This is the belly of a small indoor quadcopter; it closes the body and carries the battery. Datum: axle centre; X along the axle, nose −Y, Z up, in mm.

- Upper shell: seam at Z −3.3, pod 39.2 × 25.4, four diagonal arms 3.9 wide. Bosses with spigots that narrow from 2.9 to 2.6 across, 0.6 long, at (0, −18) and (±10.1, 4.3) take 1.4 × 4 screws from below, 3 mm deep. Keys 0.8 deep cross the seam 9.5 inboard of each motor.
- Axle 1.8, collar 3.4 × 1 at X 10.3, in slots open downward, 1.8 to 2.1 wide; 50 N along it.
- Motors 6 × 14 at (±20.25, ±20.25), feet at Z −8.4, leads from the foot.
- Cell 15 × 25 × 7.5, Y −13 to 12, top Z −2.4, plus 2 in front; it warms.
- Tail opening 14.1 to 14.7 wide, up to a board at Z 1.25; switch knob at X −2.4, travel 1.5; charging socket 4.25 × 3.5 at X 4.7.
- 200,000 yearly; 1 m falls.

The cell sets the depth: with its top at Z −2.4, the floor's inside lies at −9.9, and 1 mm of ABS puts the belly at −10.9. Low guides and end stops leave the cell 0.25 mm all round, and six slots under it let warmth out.

I injection mould the shell without slides, so the axle slots are closed by tongues that rise from the belly. The longer tongue is notched for the collar and shares its end load. The tail opening is closed the same way, by a panel notched for knob and socket.

Each motor is pressed into a seat 4.2 mm long that narrows to 5.90 mm. Beside it a hollow leg takes the leads from the foot up into the arm. The screw heads sit 6 mm deep in posts, on 1 mm of material, so a 4 mm screw keeps 3 mm of thread in the boss.

CAD program (CadQuery, mm):

```python
"""Lower shell."""

import math
import cadquery as cq

LEAD_IN = 0.3
AXLE_D = 1.8
COLLAR_D, COLLAR_WIDTH, COLLAR_AT = 3.4, 1, 10.3  # it takes a side crash either way, on 6 mm2 of the shells
WALL, DRAFT, FIT_DRAFT = 1, 0.75, 0.55  # the motor seats have the lesser draft
SHUT_OFF = 3  # where the mould's halves slide shut on each other
SEAM, BELLY, BELLY_EDGE, FLOOR_WALL = -3.3, -10.9, 0.5, 1
NOSE = [(0, -20.7), (3.6, -20.2), (8.2, -18.4)]  # corners of the facets
POD_HALF = 12.7
TAIL_HALF, TAIL_Y, TAIL_ROUND = 9.6, 18.5, 2.6
MOTOR_XY = 20.25
ARM_WIDTH, ARM_HIGH, ARM_LENGTH, ARM_BLEND = 3.9, 4.2, 15, 0.5
KEY_U, KEY_LENGTH, KEY_SPAN, KEY_DEEP = -9.5, 2, 2.6, 0.8  # two keys clip the leads and tie the halves of an arm
BAND_R, BAND_HIGH, BUMPER_TIP, BUMPER_ROUND = 4.8, 4.5, 7.9, 1.5
CAP_R, CAP_THICK, CAP_HOLE = 3.5, 1, 3.6
RIB_WIDTH, RIB_ROOT, RIB_TIP, FOOT = 2.2, 4.95, 4.2, 0.9
LEG_U, LEAD_SLOT = 6, 1.8
MOTOR_D, MOTOR_LENGTH, MOTOR_TOP = 6, 14, 5.6
MOTOR_PRESS, LOWER_GRIP = 0.1, 4.2  # interference at the bottom of a drafted seat, and its length; pressed into both shells, the can dowels them
MOTOR_FOOT = MOTOR_TOP - MOTOR_LENGTH
SEAT_INNER = 10.8
SEAT_OUTER = 12.2
FIT = 0.1
THRUST_INNER = 8.2
SHELL_SCREWS = [(0, -18), (10.1, 4.3), (-10.1, 4.3)]
BOSS_D = 2.9
SPIGOT = 0.6
POST_D, HEAD_ROOM_D, SCREW_HOLE_D, SCREW_SEAT = 4.7, 2.9, 1.6, -4.9
CELL_WIDTH = 15
CELL_LENGTH = 25
CELL_FRONT = -13
CELL_HEAD = (13, 2, 5)  # its protection board, taped on at the front
BAY_PLAY, GUIDE_YS, GUIDE_HIGH, GUIDE_THICK = 0.25, (-7.5, 8.5), 3.5, 1.1
FRONT_STOP_X, REAR_STOP_WIDTH = 4.5, 10
VENT, VENT_PITCH, VENT_YS = (1.4, 6), 3.6, (-5, 6)
FLOOR = BELLY + FLOOR_WALL
BOARD_Z = 1.25
BOARD_THICK = 0.8
CHARGE_SOCKET = (4.25, 5.5, 3.5)
CHARGE_X = 4.7
SWITCH, SWITCH_AT, SWITCH_TRAVEL = (6.7, 2.6, 1.4), (-2.4, 16.05), 1.5  # slide switch on the PCM12 pattern
KNOB = (1.3, 2.5, 0.8)
TAIL_OPENING = 14.1
TAIL_WALL = 1.1
BOARD_TOP = BOARD_Z + BOARD_THICK
TAN_DRAFT, TAN_FIT_DRAFT, TAN_SHUT_OFF = (math.tan(math.radians(angle)) for angle in (DRAFT, FIT_DRAFT, SHUT_OFF))
WINDOW_R = CAP_R + (MOTOR_TOP - SEAM - BAND_HIGH / 2) * TAN_SHUT_OFF
CAP_FOOT = MOTOR_FOOT - CAP_THICK


def level(z):
    return cq.Workplane("XY", origin=(0, 0, z))


def polar(r, angle):
    return r * math.cos(math.radians(angle)), r * math.sin(math.radians(angle))


def turned(part, angle):
    return part.rotate((0, 0, 0), (0, 0, 1), angle)


def at_motors(part):
    """The part at each of the four motors, with its x axis outwards."""
    places = cq.Workplane("XY").polarArray(MOTOR_XY * math.sqrt(2), 45, 360, 4)
    return places.eachpoint(lambda place: part.val().moved(place))


def pod_plan(inset):
    """The pod's outline at the seam."""
    side = cq.Edge.makeThreePointArc(cq.Vector(*NOSE[-1]), cq.Vector(POD_HALF, 1), cq.Vector(TAIL_HALF, TAIL_Y))
    centre, reach = side.arcCenter(), side.radius() - TAIL_ROUND
    # the tail's rounds are tangent to the sides and to the tail
    round_y = TAIL_Y - TAIL_ROUND
    lean = math.degrees(math.asin((round_y - centre.y) / reach))
    round_x = centre.x + polar(reach, lean)[0]
    (start_x, start_y), (middle_x, middle_y) = (
        (round_x + x, round_y + y) for x, y in (polar(TAIL_ROUND, lean), polar(TAIL_ROUND, (lean + 90) / 2))
    )
    plan = (
        cq.Workplane("XY")
        .polyline([(-x, y) for x, y in NOSE[:0:-1]] + NOSE)
        .threePointArc((POD_HALF, 1), (start_x, start_y))
        .threePointArc((middle_x, middle_y), (round_x, TAIL_Y))
        .lineTo(-round_x, TAIL_Y)
        .threePointArc((-middle_x, middle_y), (-start_x, start_y))
        .threePointArc((-POD_HALF, 1), (-NOSE[-1][0], NOSE[-1][1]))
        .close()
    )
    return plan.offset2D(-inset) if inset else plan


def belly(inset=0):
    """The pod below the seam; with inset, the room inside it. It is drawn on its back and turned over."""
    pod = pod_plan(inset).extrude(SEAM - BELLY - FLOOR_WALL * inset / WALL, taper=DRAFT)
    if not inset:
        pod = pod.faces(">Z").edges().chamfer(BELLY_EDGE)
    return pod.rotate((0, 0, 0), (0, 1, 0), 180).translate((0, 0, SEAM))


def window_cone():
    """The room between the ribs of a motor cage: drafted inside the band, and a shut-off from there to the cap."""
    return (
        cq.Workplane("XZ")
        .polyline([(0, SEAM), (WINDOW_R + BAND_HIGH / 2 * TAN_DRAFT, SEAM), (WINDOW_R, SEAM - BAND_HIGH / 2),
                   (CAP_R, MOTOR_FOOT), (0, MOTOR_FOOT)])
        .close()
        .revolve(360, (0, 0, 0), (0, 1, 0))
    )


def rib(root, tip, stop):
    """A rib that rises or hangs from the seam to stop; root and tip are its length and width there."""
    lean_x, lean_y = (root[0] - tip[0]) / 2, (root[1] - tip[1]) / 2
    return (
        cq.Workplane("XY")
        .wedge(root[0], abs(stop - SEAM), root[1], lean_x, lean_y, root[0] - lean_x, root[1] - lean_y,
               centered=(True, False, True))
        .rotate((0, 0, 0), (1, 0, 0), math.copysign(90, stop - SEAM))
        .translate((0, 0, SEAM))
    )


def inner_ribs():
    """What stands inside the band of the ribs and the leg. The core forms these flanks, so their draft runs the other way."""
    ribs = cq.Workplane("XY")
    for turn in (0, 90, 180, 270):
        width = (ARM_WIDTH if turn == 180 else RIB_WIDTH) - 0.55
        flank = rib((3, width), (3, width + 2 * abs(MOTOR_FOOT - SEAM) * TAN_DRAFT), MOTOR_FOOT)
        ribs = ribs.union(turned(flank.translate((BAND_R - 1.3, 0, 0)), turn))
    return ribs.intersect(window_cone())


def arm():
    """Half an arm with half a motor cage, about the motor's axis."""
    # band with its bumper loop, and the arm
    tip = BUMPER_TIP - BUMPER_ROUND
    lean = math.degrees(math.acos((BAND_R - BUMPER_ROUND) / tip))
    nose_x, nose_y = polar(BUMPER_ROUND, lean)
    band_x, band_y = polar(BAND_R, lean)
    half = (
        level(SEAM)
        .moveTo(tip + nose_x, -nose_y)
        .threePointArc((BUMPER_TIP, 0), (tip + nose_x, nose_y))
        .lineTo(band_x, band_y)
        .threePointArc((-BAND_R, 0), (band_x, -band_y))
        .close()
        .extrude(-BAND_HIGH / 2, taper=DRAFT)
        .faces("<Z").edges().fillet(0.25)
    )
    wide, narrow = ARM_WIDTH / 2, ARM_WIDTH / 2 - ARM_HIGH / 2 * TAN_DRAFT
    section = (
        cq.Sketch()
        .polygon([(-wide, 0), (-narrow, -ARM_HIGH / 2), (narrow, -ARM_HIGH / 2), (wide, 0), (-wide, 0)])
        .vertices("<Y")
        .fillet(0.4)
    )
    half = half.union(
        cq.Workplane("YZ", origin=(-ARM_LENGTH, 0, SEAM)).placeSketch(section).extrude(ARM_LENGTH - MOTOR_D / 2)
    )
    # the bumper's window is widest at the bottom
    half = half.cut(
        level(SEAM - BAND_HIGH / 2)
        .polyline([(RIB_TIP + 0.3, -1.7), (BUMPER_TIP - 1.1, -0.4), (BUMPER_TIP - 1.1, 0.4), (RIB_TIP + 0.3, 1.7)])
        .close()
        .offset2D(BAND_HIGH / 2 * TAN_DRAFT, "intersection")
        .extrude(BAND_HIGH / 2, taper=DRAFT)
    )
    # four ribs; the side ones run on as feet, and a leg takes the leads
    for turn, root_r, stop in ((0, RIB_TIP + 0.2, CAP_FOOT), (90, RIB_ROOT, CAP_FOOT - FOOT)):
        ribs = rib((2 * root_r, RIB_WIDTH), (2 * RIB_TIP, RIB_WIDTH - 2 * abs(stop - SEAM) * TAN_DRAFT), stop)
        half = half.union(turned(ribs, turn))
    leg = cq.Sketch().rect(LEG_U - 2, ARM_WIDTH - 2 * FIT).vertices().fillet(0.4)
    half = (
        half
        .union(cq.Workplane("XY", origin=(-LEG_U / 2 - 1, 0, SEAM)).placeSketch(leg).extrude(CAP_FOOT - SEAM, taper=DRAFT))
        .cut(level(CAP_FOOT).circle(MOTOR_D / 2 - 0.2).extrude(-FOOT))
        .union(level(MOTOR_FOOT).circle(CAP_R - FIT / 2).extrude(-CAP_THICK))
        .cut(window_cone())
        .union(inner_ribs())
    )
    # motor seat, with a lead-in to where it grips the can
    loose_r, grip_r, grip_z = MOTOR_D / 2 + 0.03, (MOTOR_D - MOTOR_PRESS) / 2, MOTOR_FOOT + LOWER_GRIP
    seat = (
        cq.Workplane("XZ")
        .polyline([(0, SEAM), (loose_r + LEAD_IN, SEAM), (loose_r + 0.07, SEAM - LEAD_IN), (loose_r, grip_z + LEAD_IN),
                   (grip_r + LOWER_GRIP * TAN_FIT_DRAFT, grip_z), (grip_r, MOTOR_FOOT), (CAP_HOLE / 2, MOTOR_FOOT),
                   (CAP_HOLE / 2, CAP_FOOT), (0, CAP_FOOT)])
        .close()
        .revolve(360, (0, 0, 0), (0, 1, 0))
    )
    return half.cut(seat).cut(lead_way())


def lead_way():
    """The channel in half an arm. It has the keys' pocket and goes on down the leg, as a funnel, to the motor's foot."""
    channel = (
        level(SEAM)
        .moveTo(-(ARM_LENGTH + BAND_R) / 2, 0)
        .rect(ARM_LENGTH - BAND_R, ARM_WIDTH - 2 * WALL)
        .extrude(-(ARM_HIGH / 2 - WALL), taper=DRAFT)
    )
    pocket = level(SEAM).moveTo(KEY_U, 0).rect(KEY_LENGTH, KEY_SPAN).extrude(-KEY_DEEP - FIT, taper=DRAFT)
    length = LEG_U - WALL + FIT
    funnel = level(SEAM).moveTo(-length / 2, 0).rect(length, LEAD_SLOT).extrude(CAP_FOOT - SEAM, taper=2 * DRAFT)
    return channel.union(pocket).union(funnel)


def opening_half(z):
    """Half the width of the tail's opening at that height."""
    return TAIL_OPENING / 2 + (BOARD_TOP - z) * TAN_SHUT_OFF


def tail_panel():
    """It rises from the belly into the tail's opening, with notches for the switch's knob and the charging socket."""
    top = BOARD_Z - FIT
    panel = rib((2 * (opening_half(SEAM) - FIT), TAIL_WALL),
                (2 * (opening_half(top) - FIT), TAIL_WALL - 2 * (top - SEAM) * TAN_DRAFT), top)
    knob_notch = (
        level(BOARD_Z - SWITCH[2])
        .moveTo(SWITCH_AT[0], TAIL_Y)
        .rect(KNOB[0] + SWITCH_TRAVEL + 2 * LEAD_IN, 4 * WALL)
        .extrude(SWITCH[2], taper=-SHUT_OFF)
    )
    socket_notch = (
        level(BOARD_Z - CHARGE_SOCKET[2] - FIT)
        .moveTo(CHARGE_X - CHARGE_SOCKET[0] / 2 - FIT + TAIL_HALF / 2, TAIL_Y)
        .rect(TAIL_HALF, 4 * WALL)
        .extrude(CHARGE_SOCKET[2] + FIT, taper=-SHUT_OFF)
    )
    return panel.translate((0, TAIL_Y - TAIL_WALL / 2, 0)).cut(knob_notch).cut(socket_notch)


def blend_arms(pod):
    """The pod with its four half arms, blended into its walls."""
    walls = pod.val()

    def joins_wall(edge):
        middle = edge.positionAt(0.5)
        return (FIT < SEAM - middle.z < ARM_HIGH / 2 + FIT
                and walls.distance(cq.Vertex.makeVertex(*middle.toTuple())) < 1e-4)

    return pod.union(at_motors(arm())).edges().filter(joins_wall).fillet(ARM_BLEND)


def tongues():
    """The middle and the length of each tongue under the axle."""
    return [(side * (inner + SEAT_OUTER) / 2, SEAT_OUTER - inner) for side, inner in ((1, THRUST_INNER), (-1, SEAT_INNER - WALL))]


def floor_block(x, y, length, width, high):
    """A drafted block on the belly's floor; length and width are those of its top."""
    spread = 2 * high * TAN_DRAFT
    return level(FLOOR).moveTo(x, y).rect(length + spread, width + spread).extrude(high, taper=DRAFT)


def bay_ribs():
    """Guides beside the cell and stops at both its ends, each with a lead-in."""
    front, back = CELL_FRONT - CELL_HEAD[1] - BAY_PLAY, CELL_FRONT + CELL_LENGTH + BAY_PLAY
    stop_x, guide_x = FRONT_STOP_X + 2.5, CELL_WIDTH / 2 + BAY_PLAY + 2.5
    places = [(side * stop_x, front - GUIDE_THICK / 2, 5) for side in (-1, 1)]
    places += [(side * guide_x, y, 5) for y in GUIDE_YS for side in (-1, 1)]
    places += [(0, back + GUIDE_THICK / 2, REAR_STOP_WIDTH)]
    ribs = cq.Workplane("XY")
    for x, y, length in places:
        lead_in = level(FLOOR + GUIDE_HIGH).moveTo(x, y).rect(length, GUIDE_THICK).extrude(2 * LEAD_IN, taper=25)
        ribs = ribs.union(floor_block(x, y, length, GUIDE_THICK, GUIDE_HIGH)).union(lead_in)
    return ribs


def lower_room():
    """The room in the belly, less what stands in it."""
    room = belly(WALL)
    # screw posts, each tied to its wall
    for x, y in SHELL_SCREWS:
        post = level(SEAM).moveTo(1.5, 0).slot2D(3 + POST_D, POST_D).extrude(FLOOR - SEAM, taper=-DRAFT)
        turn = math.copysign(90, y) if x == 0 else 90 - math.copysign(90, x)
        room = room.cut(turned(post, turn).translate((x, y, 0)))
    # the wall under the tail's panel, ribs under the axle's tongues, and the battery's bay
    room = room.cut(floor_block(0, TAIL_Y, 2 * opening_half(SEAM), 2 * TAIL_WALL, SEAM - FLOOR))
    for x, length in tongues():
        room = room.cut(floor_block(x, 0, length, AXLE_D - FIT, SEAM - FLOOR))
    return room.cut(bay_ribs())


def make_lower_shell():
    shell = blend_arms(belly()).cut(lower_room()).cut(at_motors(lead_way())).union(tail_panel())
    # tongues that rise in the slots and shut the axle in; the longer one takes its collar in a notch
    for x, length in tongues():
        tongue = rib((length, AXLE_D - FIT), (length - FIT, AXLE_D - 2 * FIT), -AXLE_D / 6)
        shell = shell.union(tongue.translate((x, 0, 0)))
    shell = shell.cut(cq.Workplane("YZ").circle(AXLE_D / 2).extrude(POD_HALF, both=True))
    shell = shell.cut(
        cq.Workplane("YZ", origin=(COLLAR_AT, 0, 0)).circle(COLLAR_D / 2 + FIT).extrude((COLLAR_WIDTH + FIT) / 2, both=True)
    )
    # screw holes: room for the head, clearance hole, seat of the spigot
    screw_hole = (
        cq.Workplane("XZ")
        .polyline([(0, BELLY), (HEAD_ROOM_D / 2 + (SCREW_SEAT - BELLY) * TAN_DRAFT, BELLY), (HEAD_ROOM_D / 2, SCREW_SEAT),
                   (SCREW_HOLE_D / 2, SCREW_SEAT), (SCREW_HOLE_D / 2, SEAM - SPIGOT),
                   (BOSS_D / 2 - 0.1, SEAM - SPIGOT), (BOSS_D / 2 + 0.03, SEAM), (0, SEAM)])
        .close()
        .revolve(360, (0, 0, 0), (0, 1, 0))
    )
    for x, y in SHELL_SCREWS:
        shell = shell.cut(screw_hole.translate((x, y, 0)))
    # vents under the battery
    vents = (
        level(BELLY)
        .pushPoints([(column * VENT_PITCH, y) for y in VENT_YS for column in (-1, 0, 1)])
        .slot2D(VENT[1], VENT[0], 90)
        .extrude(FLOOR_WALL)
    )
    return shell.cut(vents)


result = make_lower_shell()
```
